- Middle body of a servo motor: holds the stator, carries its heat away and joins two end shields.
- Datum: motor axis and front joint face, z = 0, rearward positive. The rear joint face is at 229.
- Stator: steel, 140 mm across, from z = 4 to 179, put in from the rear. Its end turns are 130 across.
- Both shields: 147 mm bores, 8.3 deep, each sealed by a 2 mm O-ring; four M8 screws on an 85 mm radius at 45°, reaching up to 16 mm in.
- On the flat top: a connector hood, 66 square, centred at z = 184.5, with M4 screws at ±27.5 both ways. Under it, three 3 mm leads rise at z = 189 near the centreline, through a silicone bush that snaps into the wall (30 x 12 outside, corners 5.5, 1.2 thick), and an M4 earth screw sits at z = 207.5, 10 mm to the side.
- On one side: a rating plate with M2 screws at z = 6.5 and 56.5, 33 above the axis.
- Torque 90 Nm; body up to 110 °C; coolant spray.
- Section at most 175 mm square; 3,000 a year.

The section is constant between the joints, so I extrude it in 6063, saw it and bore it from both ends. It is 155 mm square with 18 mm corner cuts. Eight channels beside the corner screws keep the walls even.

The bore is 139.75, a 0.25 mm shrink fit. At 170 °C it opens by about 0.49 and the stator drops in, past a 140.2 entry and onto a 138.6 land. At 110 °C, 0.1 mm of the fit remains. The 90 Nm needs only 0.17 MPa at a friction of 0.1, so no pins are needed.

Each end has an 8 mm spigot with a groove that leaves the 2 mm O-ring 1.5, a squeeze of a quarter. The stator begins 4 mm from the front joint and swells that spigot, so I turn it to 146.8 and the rear one to 146.9.

A 30 x 12 window takes the bush, which keeps the leads off the aluminium edge. The M8 threads are 19 deep, for screws that reach at most 16.

CAD program (CadQuery, mm):

```python
"""Housing. Z runs rearward along the motor's axis and Y up. The front joint face lies at z = 56 here, so places along Z are 56 more than in the brief."""

import math
import cadquery as cq

HALF = 77.5  # half the square section
CORNER = 18  # legs of the corner chamfers
FRONT_SEAM = 56
REAR_SEAM = 285
REGISTER_D, REGISTER_L, REGISTER_PLAY = 147, 8, 0.1
FRONT_PLAY = 0.2  # as turned; the shrunk-in stator swells the front spigot to a close slip fit
GLAND_W = 2.65
GLAND_DEPTH = 1.5
GLAND_LAND = 2.5
SHRINK = 0.25  # the stator is shrunk in at 170 C; 0.1 of this is left at 110 C, and holds some 2000 Nm
LAND_D, ENTRY_D = 138.6, 140.2  # the stator slides through the entry and stops on the land
TIE_R, TIE_DEPTH = 85, 19
VOID = ((73.5, 38), (73.5, 53), (67, 53), (60, 47), (66, 38))  # beside each corner boss
WINDOW_Z, WINDOW_L, WINDOW_W, WINDOW_R = 242, 12, 30, 5.5  # for the leads
EARTH_X, EARTH_Z = 10, 263.5  # the housing stays bare under the hood
STATOR_D = 140
SHEET = 0.35
SHEETS = 500
STACK_Z = 60
STACK = round(SHEET * SHEETS)
STACK_END = STACK_Z + STACK
HOOD_Z = 240.5
HOOD_SCREW_AT = 27.5
HOOD_THREAD = 7.3
PLATE_Z = 87.5
PLATE_Y = 33
PLATE_SCREW_AT = 25
PLATE_THREAD = 4.2


def turned(*points):
    """Solid of the outline through (r, z) points, revolved about Z."""
    return cq.Workplane("XZ").polyline(points).close().revolve(360, (0, 0), (0, 1))


BORED = {2: (1.6, 1.5), 4: (3.3, 1.8), 8: (6.8, 3)}  # tap drill, and how much deeper it goes


def tapped(places, d, depth):
    """A hole down from each place: a thread d, and the tap drill with its point below it."""
    core, more = BORED[d]
    core_depth = depth + more
    point = core / 2 / math.tan(math.radians(70))
    hole = turned((0, 0), (d / 2, 0), (d / 2, -depth), (core / 2, -depth), (core / 2, -core_depth), (0, -core_depth - point)).val()
    return places.eachpoint(lambda place: hole.moved(place), True)


def housing_voids():
    """Eight channels of the extrusion, which keep its walls even."""
    void = (
        cq.Workplane("XY", origin=(0, 0, FRONT_SEAM))
        .polyline(VOID).close()
        .extrude(REAR_SEAM - FRONT_SEAM)
        .edges("|Z").fillet(2)
        .val()
    )
    pair = [void, void.mirror("XZ")]
    return [v.rotate(cq.Vector(0, 0, 0), cq.Vector(0, 0, 1), turn) for turn in (0, 90, 180, 270) for v in pair]


def register(seam, way):
    """Outside of a housing spigot from the seam to its end, as (r, z) points; way is -1 at the front."""
    r = (REGISTER_D - (FRONT_PLAY if seam == FRONT_SEAM else REGISTER_PLAY)) / 2
    floor, far = REGISTER_D / 2 - GLAND_DEPTH, GLAND_LAND + GLAND_W
    return [
        (r, seam),
        (r, seam + way * GLAND_LAND),
        (floor, seam + way * GLAND_LAND),
        (floor, seam + way * far),
        (r, seam + way * far),
        (r, seam + way * (REGISTER_L - 1)),
        (r - 0.5, seam + way * REGISTER_L),
    ]


front, rear, bore = FRONT_SEAM - REGISTER_L, REAR_SEAM + REGISTER_L, (STATOR_D - SHRINK) / 2

housing = (
    cq.Workplane("XY", origin=(0, 0, FRONT_SEAM))
    .rect(2 * HALF, 2 * HALF)
    .extrude(REAR_SEAM - FRONT_SEAM)
    .edges("|Z").chamfer(CORNER)
    .cut(cq.Workplane("XY").newObject(housing_voids()))
)
housing = housing.union(turned((0, front), *reversed(register(FRONT_SEAM, -1)), *register(REAR_SEAM, 1), (0, rear)))
housing = housing.cut(
    turned(
        (0, front),
        (LAND_D / 2 + 0.5, front),
        (LAND_D / 2, front + 0.5),
        (LAND_D / 2, STACK_Z),
        (bore, STACK_Z),
        (bore, STACK_END),
        (ENTRY_D / 2, STACK_END + 1),
        (ENTRY_D / 2, rear - 1.5),
        (ENTRY_D / 2 + 0.5, rear),
        (0, rear),
    )
)

for plane, seam in (("YX", FRONT_SEAM), ("XY", REAR_SEAM)):
    ties = cq.Workplane(plane, origin=(0, 0, seam)).polarArray(TIE_R, 45, 360, 4)
    housing = housing.cut(tapped(ties, 8, TIE_DEPTH))

window = (
    cq.Workplane("XZ", origin=(0, HALF, WINDOW_Z))
    .rect(WINDOW_W, WINDOW_L)
    .extrude(12)
    .edges("|Y").fillet(WINDOW_R)
)
earth = cq.Workplane("XZ", origin=(EARTH_X, HALF, EARTH_Z)).circle(2).extrude(12)
housing = housing.cut(window).cut(earth)

hood_screws = cq.Workplane("ZX", origin=(0, HALF, HOOD_Z)).rarray(2 * HOOD_SCREW_AT, 2 * HOOD_SCREW_AT, 2, 2)
housing = housing.cut(tapped(hood_screws, 4, HOOD_THREAD))

plate_screws = cq.Workplane("ZY", origin=(-HALF, PLATE_Y, PLATE_Z)).pushPoints([(-PLATE_SCREW_AT, 0), (PLATE_SCREW_AT, 0)])
housing = housing.cut(tapped(plate_screws, 2, PLATE_THREAD))

result = housing
```
